This small part hangs a compass needle on its pivot. The needle is steel, 0.3 mm thick, with a 2.9 mm hole, and its top face should lie 1 mm below the pivot's point so that it hangs level.

The pivot is hardened steel: a 60 degree point with a 0.02 mm tip, on a 1.1 mm shank that begins 0.9 mm below the tip. The window is 1.5 mm above the point, and a fixed boss 3.4 mm across ends 2.6 mm below it. The needle tilts up to 9 degrees and must rub on nothing but the tip. If the compass is dropped or turned over, the cap must not come off the point.

It must not disturb the needle's magnetism or work loose from it. We use 200,000 a year.

Brass is non-magnetic and soft enough to be spread over the needle, so the cap is headed from C260. Its nickel plating is magnetic, but only 3 µm thick and close round the turning axis.

A domed head, 3.6 mm across, sits on the needle. The 2.8 mm shank goes through the hole, and its skirt is staked out to 3.3 mm underneath.

The hollow ends in a seat of 0.2 mm radius, 1 mm above the needle's top face. That is ten times the tip's radius, so contact stays small. The hollow widens to 2.2 mm at the mouth, which clears the shank at 9 degrees.

The head is 1.9 mm high, so its top is 0.6 mm under the window. The hollow is 1.6 mm deep in all. If the cap jumps to the window, 1 mm of the point is still inside, and it drops back into the seat.

The part in CadQuery (millimetres):

```python
"""Needle cap."""

from math import cos, radians, sin
import cadquery as cq

PLAY = 0.2
NEEDLE_T = 0.3
CAP_D, CAP_H, CAP_SHANK_D = 3.6, 1.9, 2.8
CAP_CONE_D, CAP_APEX, CAP_SEAT_R, CAP_LIP_D, CAP_LIP_T = 2.2, 1, 0.2, 3.3, 0.3


def polar(r, angle):
    return r * cos(radians(angle)), r * sin(radians(angle))


def turned(*points):
    """The solid of revolution of an outline of (r, z) points."""
    return cq.Workplane("XZ").polyline(points).close().revolve(360, (0, 0, 0), (0, 1, 0))


def cap_outline(skirt):
    """The cap's section, with the skirt below the needle given; the head's underside is z = 0. Its cone ends in a seat much blunter than the point."""
    dome = [(CAP_D / 2 * x, CAP_H * z) for x, z in (polar(1, angle) for angle in range(0, 90, 15))]
    seat = [(CAP_SEAT_R * x, CAP_APEX + CAP_SEAT_R * (z - 1)) for x, z in (polar(1, angle) for angle in (75, 60, 45))]
    return [(0, CAP_APEX), *seat, (CAP_CONE_D / 2 - 0.2, PLAY), *skirt, (CAP_SHANK_D / 2, 0), *dome, (0, CAP_H)]


bottom = -NEEDLE_T - CAP_LIP_T

result = turned(*cap_outline([(CAP_CONE_D / 2, bottom), (CAP_LIP_D / 2, bottom), (CAP_LIP_D / 2, -NEEDLE_T), (CAP_SHANK_D / 2, -NEEDLE_T)]))
```
